- Needed: 25 a year.
- Keeps dust out of the joint between a sheet-metal box and the flat lid it stands on.
- Datum: centre of the box; x lengthwise, y across.
- Box: 610 × 320 mm outside, with flanges 26 mm wide turned inward along its bottom edges. The end walls and their flanges stand 2 mm inside this outline, 606 mm over both.
- Lid: flat, and at least as large as the box.
- Ten round spacers, 10 mm across, hold box and lid 4 mm apart. They stand at x = −255, −195, 0, 255 and 285, each at y = −146 and 146.
- The spacers carry the weight of box and load; the seal carries none.
- Dry interiors. The joint is opened for service.

Dust, not water, has to be stopped, so soft foam is enough. The spacers fix the gap at 4 mm. Foam 6 mm thick is squeezed by a third, which lets it follow unevenness in the sheet.

The ring is 24 mm wide. It starts 0.5 mm inside the box's outline, so it does not show along the sides, and it nearly fills the 26 mm flanges. At the ends, where the walls stand 2 mm further in, it sticks out by 1.5 mm and shows. There 22.5 mm of its width still lies under the flange, which is enough against dust. Outside it measures 609 × 319 mm, with 4 mm corners.

The spacers fall within that width. Each passes through a 10.5 mm hole, so it stands metal to metal and the foam seals round it. Along the sides, 5 mm of foam remains inside each hole and 8 mm outside.

The ring is laser cut from sheet in one piece. It has no joint that could open when the box is lifted off the lid.

The part in CadQuery (millimetres):

```python
"""Box gasket."""

import cadquery as cq

LEFT, RIGHT = SIDES = (-1, 1)
SKIN, BEND_R = 2, 2  # sheet, and its inside bend radius
BEND = SKIN + BEND_R
TOP_BAR_X = 240
BOX_X = -45
BOX_L = 610
BOX_W = 320
BOX_SCREW_AT = [(x, y) for x in (-255, 0, 255) for y in (-146, 146)]
BOX_SPACER_AT = BOX_SCREW_AT + [(e * TOP_BAR_X - BOX_X, y) for e in SIDES for _, y in BOX_SCREW_AT[:2]]  # four more stand over two bars under the lid
GASKET_T, GASKET_W, BOX_SPACER_D = 6, 24, 10  # foam against dust, squeezed by a third to the spacers' length

opening = (
    cq.Workplane("XY")
    .box(BOX_L - 1 - 2 * GASKET_W, BOX_W - 1 - 2 * GASKET_W, GASKET_T)
    .edges("|Z")
    .fillet(BEND)
)
spacer_holes = (
    cq.Workplane("XY")
    .pushPoints(BOX_SPACER_AT)
    .circle(BOX_SPACER_D / 2 + 0.25)
    .extrude(GASKET_T / 2, both=True)
)
gasket = (
    cq.Workplane("XY")
    .box(BOX_L - 1, BOX_W - 1, GASKET_T)
    .edges("|Z")
    .fillet(BEND)
    .cut(opening)
    .cut(spacer_holes)
)

result = gasket
```
